Between the copper and the iron of a servo motor's stator slot there has to be an insulating layer that costs the winding as little room as possible. The slot is 65 mm long and widens outward: 8.1 mm across at radius 30.5, just under the tooth tips, and 15.3 mm at its floor at radius 44, with 0.8 mm corners. A plastic ring 2.5 mm thick with the same slot shape lies on each end of the iron. A wedge 7.45 mm wide later closes the slot under the tips. The drive puts up to 311 V across the layer, the winding may reach 120 °C, and everything is varnished. There are twelve slots in a motor, so 240,000 a year.

One strip of 0.25 mm PET film, folded to a U, covers both flanks and the floor without a joint. It is cut on a steel-rule die and folded over a warm form, so that it keeps its shape until the coils hold it.

It is drawn 0.03 mm off the iron, so film and clearance together take only 0.28 mm from each side of the slot. The folds have a 0.77 mm outside radius to sit in the slot's 0.8 mm corners.

The length is 70 mm: 2.5 mm beyond the iron at each end, level with the plastic rings. That overhang is the creepage path from winding to iron. The two free edges stop at about radius 30.5, under the tooth tips. There the flanks stand about 7.5 mm apart inside, which just lets the 7.45 mm wedge slide in between them.

The part in CadQuery (millimetres):

```python
"""Slot liner."""

from math import cos, radians, sin, tan
import cadquery as cq

SHEET = 0.5
SHEETS = 130
SLOTS = 12
TOOTH_W = 8
SLOT_TOP = 30.2
SLOT_BOTTOM = 44
SLOT_R = 0.8
SHOULDER_R = 0.3
LINER_T = 0.25
LINER_PLAY = 0.03
END_PLATE_T = 2.5
STACK_L = SHEET * SHEETS
SLOT_ANGLE = 360 / SLOTS

LINER_L = STACK_L + 2 * END_PLATE_T  # its overhang is the creepage path from winding to iron


def slot_half_width(y, inset=0):
    """From the middle of the slot on +y to its flank."""
    return y * tan(radians(SLOT_ANGLE / 2)) - (TOOTH_W / 2 + inset) / cos(radians(SLOT_ANGLE / 2))


def liner_corners(inset):
    """The edges and folds of the slot liner, at that distance from the slot's wall."""
    top, bottom = SLOT_TOP + SHOULDER_R + inset * sin(radians(SLOT_ANGLE / 2)), SLOT_BOTTOM - inset
    half = [(slot_half_width(top, inset), top), (slot_half_width(bottom, inset), bottom)]
    return half + [(-x, y) for x, y in reversed(half)]


# the inner folds are rounded first: the outer rounding would cut through them while sharp
liner = (
    cq.Workplane("XY")
    .polyline(liner_corners(LINER_PLAY) + liner_corners(LINER_PLAY + LINER_T)[::-1])
    .close()
    .extrude(LINER_L)
    .edges("|Z and >>Y[-2]")
    .fillet(SLOT_R - LINER_PLAY - LINER_T)
    .edges("|Z and >Y")
    .fillet(SLOT_R - LINER_PLAY)
)

result = liner
```
